An upper arm straddles its shoulder; a gear drives one cheek, and this part carries the other on a bearing, under a radial load of up to 110 N at rest, while the arm turns through 180°. Measured inward from the cheek's outer seat, the floor of a Ø84 recess, the cheek has a Ø66 bore 10.8 mm long and six M4 threads on Ø74, and the shoulder begins at 12 mm with a floating seat for a 50 × 65 × 7 mm bearing; a Ø16 stop pin, 44 mm from the axis and ending just under the seat's face, has to be kept from coming out. The arm's cable bundle, 13 mm thick, crosses the joint through the middle and needs Ø40 clear, widening to Ø50 in the outer 8 mm, with no edge that could chafe it. The yearly need is 600.

The cables want the middle, so this is a short tube with a flange, turned from C45 tube and ground on pilot and journal.

The journal is Ø50.015, a light press for the inner ring. The bearing's 65 mm outside is smaller than the cheek's 66 mm bore. It can therefore be pressed on at the bench and pass through the cheek with the shaft, and no press force crosses its balls. A Ø53.5 collar, 1 mm long, sets the bearing at 12 mm without touching its outer ring.

The bore is Ø44 under the journal, which leaves 3 mm of steel, and opens to Ø55 over the outer part, where the bundle swings outward. The corners of the bore and the flange's outer rim are smooth roundings of 0.8 mm radius, because a 45° chamfer would leave two edges of 135° on which the moving bundle could chafe. Pilot and journal have chamfers, which lead them into the cheek and the bearing.

The flange is Ø82 and 4 mm thick. It reaches 5 mm over the stop pin's edge and holds it in. Its holes are plain, so low round screw heads can lie under the moving cables.

The part in build123d (millimetres):

```python
"""Stub shaft."""

import math
from collections import namedtuple
from types import SimpleNamespace as Sizes
from build123d import *

NECK_Y = 41
PAD_Y = 53
WRIST_Y = 30.5


def polar(r, angle):
    return r * math.cos(math.radians(angle)), r * math.sin(math.radians(angle))


def circle_of(d, count, start=0):
    return [polar(d / 2, start + 360 * k / count) for k in range(count)]


PITCH = {2: 0.4, 2.5: 0.45, 3: 0.5, 4: 0.7, 5: 0.8, 6: 1, 8: 1.25, 13.157: 1.337, 20.955: 1.814}
CLEAR = {2: 2.4, 2.5: 2.9, 3: 3.4, 4: 4.5, 5: 5.5, 6: 6.6, 8: 9}
FLAT_HEAD = {2: 4.48, 3: 6.72}  # ISO 10642
TIGHT = 0.015
EASY = -0.03
THIN_TIGHT = 0.01
Ring = namedtuple("Ring", "d od w kind", defaults=("",))
BALL = {683: Ring(3, 7, 3), 688: Ring(8, 16, 5), 696: Ring(6, 15, 5), 608: Ring(8, 22, 7), 6805: Ring(25, 37, 7)}
SUPPORT = Ring(50, 65, 7, "radial")
STUB = Sizes(bearing=SUPPORT, fit=TIGHT, bore=(55, 44), pilot=66, flange=82, t=4, reach=PAD_Y - NECK_Y, screw=4, spots=circle_of(74, 6, 30))
WRIST_STUB = Sizes(bearing=BALL[6805], fit=THIN_TIGHT, bore=(33, 21), pilot=38, flange=56, t=2.5, reach=NECK_Y - WRIST_Y, screw=3, spots=circle_of(46, 4, 45))
Cut = namedtuple("Cut", "kind what side level size depth spots through turn about", defaults=(((0, 0),), False, 0, "Z"))
Turned = namedtuple("Turned", "start outside inside cuts edge", defaults=((), (), 0.4))


def countersunk(what, side, level, screw, thickness, spots):
    return [Cut("drill", what, side, level, CLEAR[screw], thickness, spots, True), Cut("countersink", what, side, level, FLAT_HEAD[screw], FLAT_HEAD[screw] / 2, spots)]


def stub_shaft(s):
    """The harness glides over its flange, so the screws have round heads, or flat ones at the wrist."""
    end, (mouth, bore) = s.reach + s.bearing.w, s.bore
    holes = countersunk("flange screws", "-Z", -s.t, s.screw, s.t, s.spots) if s is WRIST_STUB else [Cut("drill", "flange screws", "-Z", -s.t, CLEAR[s.screw], s.t, s.spots, True)]
    return Turned(-s.t, [(s.flange, 0), (s.pilot + EASY, s.reach - 1), (s.bearing.d + 3.5, s.reach), (s.bearing.d + s.fit, end)],
                  [(mouth, s.reach - 4)] * (mouth > bore) + [(bore, end)], holes, 0.8)


def outline(*corners):
    """A polygon; a third number rounds that corner."""
    turn = sum(a[0] * b[1] - a[1] * b[0] for a, b in zip(corners, corners[1:] + corners[:1]))
    with BuildSketch() as sketch:
        Polygon(*[c[:2] for c in corners[::1 if turn > 0 else -1]], align=None)
        for c in corners:
            if len(c) > 2 and c[2] > 0:
                fillet(sketch.vertices().sort_by_distance((c[0], c[1], 0))[0], c[2])
    return sketch.sketch


def window(u0, u1, v0, v1, r=0):
    return outline((u0, v0, r), (u1, v0, r), (u1, v1, r), (u0, v1, r))


def arc_slot(r, ends, width):
    start, end = ends
    with BuildSketch() as sketch:
        SlotArc(Edge.make_three_point_arc(*[polar(r, a) for a in (start, (start + end) / 2, end)]), width)
    return sketch.sketch


def prism(sketch, axis, start, end, taper=0):
    """A sketch drawn in the two other axes (X: y, z; Y: x, z; Z: x, y), extruded from start to end."""
    plane = {"X": Plane.YZ.offset(start), "Y": Plane.XZ.offset(-start), "Z": Plane.XY.offset(start)}[axis]
    way = (end - start) * (-1 if axis == "Y" else 1)
    with BuildPart() as body:
        with BuildSketch(plane):
            add(sketch)
        extrude(amount=way, taper=taper)
    return body.part


def lathe(profile):
    """A closed (r, z) profile revolved about Z."""
    with BuildPart() as body:
        with BuildSketch(Plane.XZ):
            add(outline(*profile))
        revolve(axis=Axis.Z)
    return body.part


def on(side, level, spot=(0, 0)):
    """The place of a spot on a face, with Z out of the metal."""
    k = "XYZ".index(side[1])
    point = (*spot[:k], level, *spot[k:])
    return Location(point, {"+X": (0, 90, 0), "-X": (0, -90, 0), "+Y": (-90, 0, 0), "-Y": (90, 0, 0), "+Z": (0, 0, 0), "-Z": (180, 0, 0)}[side])


def mouths(cut):
    return [Rot(**{cut.about: cut.turn}) * on(cut.side, cut.level, spot) for spot in cut.spots]


def pilot_hole(cut):
    """Diameter and depth of the drilling under a thread or a reamed hole."""
    if cut.kind == "tap":
        return round((cut.size - PITCH[cut.size]) * 20) / 20, cut.depth + 2 * PITCH[cut.size]
    return (round(cut.size - 0.2, 1), cut.depth + 1) if cut.kind == "ream" else (cut.size, cut.depth)


def hole_tool(cut):
    r, lead = cut.size / 2, {"bore": 0.5, "ream": 0.3}.get(cut.kind, 0)
    if cut.kind == "countersink":
        return lathe([(0, 0), (r, 0), (0, -cut.depth)])
    mouth = [(0, 0), (r + lead, 0), (r, -lead)] if lead else [(0, 0), (r, 0)]
    if cut.through or cut.kind not in ("drill", "tap", "ream"):
        return lathe([*mouth, (r, -cut.depth), (0, -cut.depth)])
    d, depth = pilot_hole(cut)
    step = [(d / 2, -cut.depth), (d / 2, -depth)] if depth > cut.depth else []
    return lathe([*mouth, (r, -cut.depth), *step, (0, -depth - d / 2 * math.tan(math.radians(20)))])


def cut_outline(cut):
    with BuildSketch() as sketch:
        with Locations(*cut.spots):
            if cut.kind == "groove":
                add(arc_slot(cut.size.r, cut.size.ends, cut.size.wide))
            else:
                u, v, *corner = cut.size
                add(window(-u, u, -v, v, *corner))
    return sketch.sketch


def machine(cuts):
    """Takes a table of features out of the part that is being built."""
    for cut in cuts:
        if cut.kind in ("pocket", "flat", "groove"):
            add(prism(cut_outline(cut), cut.side[1], cut.level, cut.level - cut.depth * int(cut.side[0] + "1")), mode=Mode.SUBTRACT)
        else:
            tool = hole_tool(cut)
            with Locations(*mouths(cut)):
                add(tool, mode=Mode.SUBTRACT)


def contour(piece, inside=False):
    """(r, z) along the outside or the bore of a turned piece; outer corners are rounded where the cables move, and have a lead-in elsewhere."""
    steps, way = (piece.inside, -1) if inside else (piece.outside, 1)
    points, start = [], piece.start
    for k, (d, end) in enumerate(steps):
        rises = [way * (d - steps[n][0]) / 2 if 0 <= n < len(steps) else 9 for n in (k - 1, k + 1)]
        a, b = (round(min(piece.edge, 0.4 * rise, 0.35 * (end - start)), 2) if d and rise > 0.4 else 0 for rise in rises)
        if inside or k == 0:  # the bore and the flange's rim: a third number rounds the corner
            points += [(d / 2, start, a), (d / 2, end, b)]
        else:
            points += [(d / 2 - way * a, start)] * bool(a) + [(d / 2, start + a), (d / 2, end - b)] + [(d / 2 - way * b, end)] * bool(b)
        start = end
    return points


s = STUB
piece = stub_shaft(s)

bore = contour(piece, inside=True) or [(0, piece.start), (0, piece.outside[-1][1])]
with BuildPart() as part:
    with BuildSketch(Plane.XZ):
        add(outline(*contour(piece), *bore[::-1]))
    revolve(axis=Axis.Z)
    machine(piece.cuts)

result = part.part
```
